A hollow sheet bracket holds the moving end of an energy chain above the robot's horizontal arm. It needs a foot to weld it to.

Datum: middle of the arm, at the bracket's front face, on the 2 mm thick hood roof. The bracket covers x = −43 to 32 and runs 118 mm back. The chain hangs 219 mm to the left; allow 3 kg with its cables, shaken at 13 m/s². Under the roof stand four pillars with M6 threads at x = ±42, 145 and 235 mm back. The cables come down inside the bracket through a grommet in the roof, 56 mm across its rim, at x = −8, 55 mm back. The flat of the roof, between its bends, is 110 mm wide. One per robot, 300 a year.

The pillars are the only solid support, and they lie behind the bracket. So the foot is a flat plate that reaches from under the bracket back to all four of them. It is 106 mm wide, within the roof's flat, and 280 mm long, starting 10 mm before the bracket to leave room for the weld.

I choose 6 mm aluminium, three times the roof's thickness, since the front part spans thin sheet. The static load is small: 3 kg × 9.81 × 0.177 m from the left pillars is 5 N m, or about 60 N across the 84 mm pillar spacing.

A 60 mm hole clears the grommet's rim by 2 mm all round, so the plate lies flat on the roof. Four 6.6 mm holes take the M6 screws. The first pair sits 27 mm behind the bracket, so a key fits from above.

Laser cutting makes the whole part. The alloy, 5052, welds well, and the plate is powder coated after welding.

The model, in OpenSCAD:

```openscad
// X chain base. y runs back along the arm, with the bracket's front face at y = 500; z = 0 is the top of the roof.

$fn = 96;

M6_CLEAR = 6.6;
ROOF_RIB_X = 42;
HOOD_PORT_POS = [-8, 555]; // cable way in the roof
HOOD_PORT = 50;
CRANE_Y = 500;
CRANE_BASE_T = 6;
CRANE_SCREWS = [645, 735];
eps = 0.01;


// A rectangle between those edges, with corners of radius r.
module pad(x0, x1, y0, y1, r = 0) {
    offset(r = r) offset(delta = -r)
        translate([x0, y0]) square([x1 - x0, y1 - y0]);
}


module hole(r) {
    translate([0, 0, -eps]) cylinder(r = r, h = CRANE_BASE_T + 2 * eps);
}


difference() {
    linear_extrude(CRANE_BASE_T)
        pad(-ROOF_RIB_X - 11, ROOF_RIB_X + 11, CRANE_Y - 10, CRANE_SCREWS[1] + 35, 4);
    translate(HOOD_PORT_POS) hole(HOOD_PORT / 2 + 5);
    for (s = [-1, 1], y = CRANE_SCREWS)
        translate([s * ROOF_RIB_X, y]) hole(M6_CLEAR / 2);
}
```
